Two rails form the feet of the frame that holds up a delivery robot's trays. Each lies on a steel deck and is welded to an upright at its front end. Distances run back from the upright's axis.

- The upright is 30 mm square tube with 2.5 mm walls, standing at a right angle.
- M6 nuts are fixed in the deck at 56 and 306. Only the top is within reach of a key.
- A lid above is held by M4 screws from the top at 116, 231 and 346. The rail must offer their threads.
- Three full trays bring 32 N·m to the corner, with the load's centre 218 back.
- Welding scatter of about half a millimetre must not stop the screws.
- The frame is painted after welding. Need: 3,000 rails a year.

I match the upright: 30 mm square S355 tube with 2.5 mm walls, sawn to 45° in front so that the two tubes meet in a closed mitre. The other end is cut square, 371 mm from the upright's axis, just past the last lid screw.

An M6 head on top of the tube would squeeze its hollow section. Instead, each deck screw drops through a 12 mm hole in the top wall and clamps the bottom wall alone. The bottom holes are 7 mm, which takes up the scatter of the weld. At the front screw these holes leave a section of about 1,500 mm³, so even the full 32 N·m makes only 21 MPa.

A 2.5 mm wall is too thin for a good M4 thread, and its inside can't be reached. Three 6 mm holes in the top take blind rivet nuts.

The part in CadQuery (millimetres):

```python
"""Rail. z runs back from the upright's axis, and the rail's top faces -y."""

import cadquery as cq

coarse = {5: 5.8, 6: 7}  # in the welded frame, ISO 273 coarse
lid_screw_ys = (70, -45, -160)
tube = 30
tube_wall = 2.5
frame_y = 186
rail_end = -185
rail_screw_ys = (130, -120)
rivet_nut_d = 6


def square_tube(side, thick, start, end):
    plane = cq.Workplane("XY", origin=(0, 0, start))
    inner = side - 2 * thick
    bore = plane.rect(inner, inner).extrude(end - start).edges("|Z").fillet(0.5 * thick)
    return plane.rect(side, side).extrude(end - start).edges("|Z").fillet(1.5 * thick).cut(bore)


rail_l = frame_y - rail_end
rail_holes, rail_nut_holes = [frame_y - y for y in rail_screw_ys], [frame_y - y for y in lid_screw_ys]
head_way = {5: 10, 6: 12}  # a screw's head passes the near wall and clamps the far one


def mitred_tube(length, holes, d, near):
    """The short side of the mitre is -y. The screws of size d come from the side y = near."""
    points = [(0, z) for z in holes]
    mitre = (
        cq.Workplane("YZ")
        .polyline([(-tube, tube), (tube, -tube), (-tube, -tube)])
        .close()
        .extrude(tube, both=True)
    )
    screws = cq.Workplane("XZ").pushPoints(points).circle(coarse[d] / 2).extrude(tube, both=True)
    heads = cq.Workplane("XZ").pushPoints(points).circle(head_way[d] / 2).extrude(-near * tube)
    return square_tube(tube, tube_wall, -tube, length).cut(mitre).cut(screws).cut(heads)


rivet_nuts = (
    cq.Workplane("XZ", origin=(0, -tube / 2, 0))
    .pushPoints([(0, z) for z in rail_nut_holes])
    .circle(rivet_nut_d / 2)
    .extrude(-tube_wall)
)

result = mitred_tube(rail_l, rail_holes, 6, -1).cut(rivet_nuts)
```
